Our aircraft's tail boom is a carbon tube, 42 mm outside with a wall of only 0.6 mm. Bolts pass straight through it, and tightening them would crush it. Design the support that goes inside at each bolt.

- The tube's bore is 40.8 mm.
- One M5 bolt near the front joins the boom to the pod. Two M4 bolts near the rear hold the tail. All three run vertically through the tube's middle.
- A servo lead, 4 mm thick, has to pass along the tube beside each bolt.
- The support is pushed in from an open end and must stay in line with its holes when the bolts are out.

One design should serve all three places. That makes 90 a year. The clamping force need not exceed 500 N.

The bolt's force has to cross the tube without going through its wall. A hollow pillar does that, standing across a short ring that keeps it centred. Ring and pillar in one piece would be awkward to machine, so I sinter it in PA12.

The pillar is 8.5 mm outside and 5.3 mm inside, which passes the M5 bolt and the M4 ones. Its section is 35 mm², so 500 N presses it with 14 MPa, a level nylon can hold.

The ring is 12 mm long with a 1 mm wall. At 40.65 mm it leaves 0.075 mm all round for glue, and the glue keeps the holes in line when the bolts are out. It also supports the thin carbon wall on both sides of each bolt hole. Sintering holds this diameter only to about 0.2 mm either way, so a ring that comes out too tight is sanded until it slides in loosely, with room left for the glue.

Either side of the pillar about 15 mm stays open, ample for the 4 mm lead.

The part in CadQuery (millimetres):

```python
"""Boom spacer, drawn about its middle: the tube runs along Z, and the upright bolt along X."""

import cadquery as cq

BOOM_D = 42
BOOM_WALL = 0.6

BOOM_FIT = BOOM_D - 2 * BOOM_WALL - 0.15


def rod(d, length):
    """A rod along X, centred on the origin."""
    return cq.Workplane("YZ").circle(d / 2).extrude(length / 2, both=True)


def tube(d, wall, length):
    return cq.Workplane("XY").circle(d / 2).circle(d / 2 - wall).extrude(length)


spacer = (
    tube(BOOM_FIT, 1, 12)
    .translate((0, 0, -6))
    .union(rod(8.5, BOOM_FIT - 1))
    .cut(rod(5.3, 60))
)

result = spacer
```
